- Twenty-three of these plates, stacked at 2.5 mm pitch between two runners, split the arc of one breaker pole into 24 short arcs of at least 25 V each. Two poles in series must exceed 1000 V DC, with current either way.
- Datum: the point midway between the slots that hold the plate, with y towards the gas vent.
- Two fibre cheeks, 2 mm thick, stand 24 mm apart. Each slot is 10.3 mm along y and 1.15 mm high.
- A contact arm 5 mm wide swings up through the stack, reaching y = -1.9.
- In the upper plates, a fixed runner leg 5 mm wide also hangs in line with the arm, reaching y = -1.35.
- Free room: y = -20 to 10.5, and 15.3 mm to either side.
- Faults reach 20 kA, with hot gas.
- Yearly need: 2.3 million.

Current flows both ways, so a permanent magnet can't be relied on to drive the arc. Steel plates draw it in whichever way it flows. With 24 gaps a pole, two poles give 2 × 24 × 25 = 1200 V.

- **Thickness:** 1 mm of steel at 2.5 mm pitch leaves gaps of 1.5 mm.
- **Notch:** the arm moves inside it, so the arc starts between two steel legs and is drawn towards the solid back. The notch narrows from 13 to 9.2 mm and ends in a rounded V. It stays about 2 mm clear of the arm and the runner's leg.
- **Body:** 24 × 26.5 mm fills the width between the cheeks.
- **Tabs:** one 10 mm tab on each side goes through the cheek and is staked over by 0.7 mm, which ties the stack together without screws.

At 2.3 million a year, a flat stamping in DC01 suits it. Nickel plating keeps it from rusting.

The part in build123d (millimetres):

```python
"""Arc plate."""

from build123d import *

PLATE_T = 1
CHUTE_W = 24
CHEEK_T = 2
TAB_W = 10


def outline(*corners):
    """A polygon of (x, y) or, for a rounded corner, (x, y, radius)."""
    with BuildSketch() as s:
        Polygon(*[c[:2] for c in corners], align=None)
        for x, y, r in (c for c in corners if len(c) == 3):
            fillet(s.vertices().sort_by_distance((x, y, 0))[0], r)
    return s.sketch


def pane(w, l, *places, r=0):
    with BuildSketch() as s:
        with Locations(*places or [(0, 0)]):
            RectangleRounded(w, l, r) if r else Rectangle(w, l)
    return s.sketch


def rect(x0, x1, y0, y1, r=0):
    return pane(x1 - x0, y1 - y0, ((x0 + x1) / 2, (y0 + y1) / 2), r=r)


def pad(sketch, start, end, taper=0, plane=Plane.XY, mode=Mode.ADD):
    """Extrudes a sketch between two levels; a positive taper narrows it on the way."""
    way, level = plane.z_dir * (end - start), plane.offset(start)
    prisms = extrude(level * sketch, way.length, dir=way.normalized(), mode=Mode.PRIVATE).solids()
    if taper:
        prisms = [s.draft(s.faces().filter_by(plane, reverse=True), Plane(level.origin, z_dir=way), taper) for s in prisms]
    add(prisms, mode=mode)


def cut(sketch, start=-99, end=99, taper=0, plane=Plane.XY):
    pad(sketch, start, end, taper, plane, Mode.SUBTRACT)


def tabs(staked):
    """The tabs that pass through both cheeks, as blanked or as staked."""
    reach = CHUTE_W / 2 + CHEEK_T
    if staked:
        return pane(2 * reach, TAB_W) + pane(0.7, TAB_W + 1.4, (-reach - 0.35, 0), (reach + 0.35, 0))
    return pane(2 * reach + 1.6, TAB_W, r=0.6)


staked = True

with BuildPart() as p:
    pad(rect(-CHUTE_W / 2, CHUTE_W / 2, -18, 8.5, 1) + tabs(staked), -PLATE_T / 2, PLATE_T / 2)
    cut(outline((-6.6, -19), (6.6, -19), (4.6, -0.5, 2), (0, 3.5, 1), (-4.6, -0.5, 2)))
    fillet(p.edges().filter_by(Axis.Z).sort_by_distance((0, -18, 0))[:2], 1)

result = p.part
```
